We need a carrier for the small display of a benchtop instrument, fixed behind the sloping face of a hinged cover. Datum: the plane of the two post tops, x from the middle, y up the slope.

- Posts: 8 mm square, M2 threads at x ±76.5, y 6.1.
- End panels: inner faces 161 mm apart, 3 mm thick, each with a slot 10.2 mm long centred at y 25. The slot's floor is on the datum, and it is open toward the cover.
- Cover: inside face 3.3 mm above the datum. Nothing may touch it.
- Display: centred at x 20.5, y 19.5. Its board (35.5 × 33.5 × 1.2) lies under the datum; its glass (34.5 × 23 × 1.5) stands above. M2 holes 30.5 × 28.5 apart.
- Also above the board: four solder joints 1.8 across at 2.54 pitch, 14.25 up from centre, and a flex tail 13 wide reaching 3.5 below the glass.

The only load is handling. Indoor use; 100 a year.

The display has to stay put when the cover lifts, so this part spans the posts and ties into both end panels. A flat plate does all of it, and laser cutting gives the odd-shaped opening without tooling. I use 3 mm aluminium, anodised black. It stays 0.3 mm under the cover, and an M2 × 4 screw through the 1.2 mm board gets 2.8 mm of thread without coming out on top.

The plate runs from y 1 to 39. A 10 mm tab at each end fills the panel's slot to its outer face. Between the panels the plate is 160.6 mm long, which leaves 0.2 mm at each end: at 161 mm, exactly their gap, one cut 0.1 mm over size would push them apart. Over the tabs it is 167 mm. The glass opening is 34.9 × 23.4, which is 0.2 of play all round. A relief above it clears the solder joints by 1 mm and one below clears the flex tail. They leave strips of 3.35 and 3 mm to the plate's edges.

The two post screws are countersunk, since a raised head would meet the cover.

The model, in CadQuery:

```python
"""Display bridge. Lies flat: y runs up the slope."""

from math import cos, radians, tan
import cadquery as cq

PANEL = 3
M2 = 2
M2_CLEAR = 2.4
M2_SINK_D = 4.7                             # for ISO 10642 M2 heads
PRINT_PLAY = 0.2
WIDTH = 160
SLOPE_ANGLE = 45
WINDOW_X = 20.5
WINDOW_UP = 19.5
INNER_X = WIDTH / 2 + 0.5                   # inner faces of the end panels
INSET = 1.5                                 # edges of the end panels below the cover's face
BRIDGE_TAB_UP, BRIDGE_TAB_W = 25, 10
BRIDGE_EDGES = (1, 39)                      # along the slope
POST_Y = 7.5
POST_W = 8                                  # square bar
DISPLAY_GLASS = (34.5, 23, 1.5)
DISPLAY_HOLES = (30.5, 28.5)
DISPLAY_PITCH, DISPLAY_JOINT, DISPLAY_TAIL = 2.54, (1.8, 1.5), (13, 3.5, 0.8)    # its four solder joints and flex tail
DISPLAY_RELIEF = 1                          # clearance round the joints and beside the tail; half of it at the tail's end
SIDES = (-1, 1)
POST_UP = POST_Y / cos(radians(SLOPE_ANGLE)) - (INSET + PANEL) * tan(radians(SLOPE_ANGLE))   # along the slope, where the bridge lies on the posts

DISPLAY_PADS = [(DISPLAY_PITCH * (n - 1.5), DISPLAY_HOLES[1] / 2) for n in range(4)]
POSTS = [(s * (INNER_X - POST_W / 2), POST_Y) for s in SIDES]
BRIDGE_SCREWS = [(x, POST_UP) for x, _ in POSTS]


low, high = BRIDGE_EDGES
bridge = (
    cq.Workplane("XY")
    .moveTo(0, (low + high) / 2)
    .rect(2 * (INNER_X - PRINT_PLAY), high - low)  # clear of both end panels
    .extrude(PANEL)
    .moveTo(0, BRIDGE_TAB_UP)
    .rect(2 * (INNER_X + PANEL), BRIDGE_TAB_W)
    .extrude(PANEL)
)

# Reliefs for the display's solder joints above the glass and its flex tail below
joints_up = DISPLAY_PADS[-1][1] + DISPLAY_JOINT[0] / 2 + DISPLAY_RELIEF
tail_down = (DISPLAY_GLASS[1] + DISPLAY_RELIEF) / 2 + DISPLAY_TAIL[1]
bridge = (
    bridge.faces(">Z").workplane(origin=(WINDOW_X, WINDOW_UP, PANEL))
    .rect(DISPLAY_GLASS[0] + 2 * PRINT_PLAY, DISPLAY_GLASS[1] + 2 * PRINT_PLAY)
    .cutThruAll()
    .moveTo(0, joints_up / 2)
    .rect(2 * (DISPLAY_PADS[-1][0] + DISPLAY_RELIEF) + DISPLAY_JOINT[0], joints_up)
    .cutThruAll()
    .moveTo(0, -tail_down / 2)
    .rect(DISPLAY_TAIL[0] + 2 * DISPLAY_RELIEF, tail_down)
    .cutThruAll()
    .rarray(*DISPLAY_HOLES, 2, 2)
    .hole(M2)
)

bridge = (
    bridge.faces(">Z").workplane(origin=(0, 0, PANEL))
    .pushPoints(BRIDGE_SCREWS)
    .cskHole(M2_CLEAR, M2_SINK_D, 90)
)

result = bridge
```
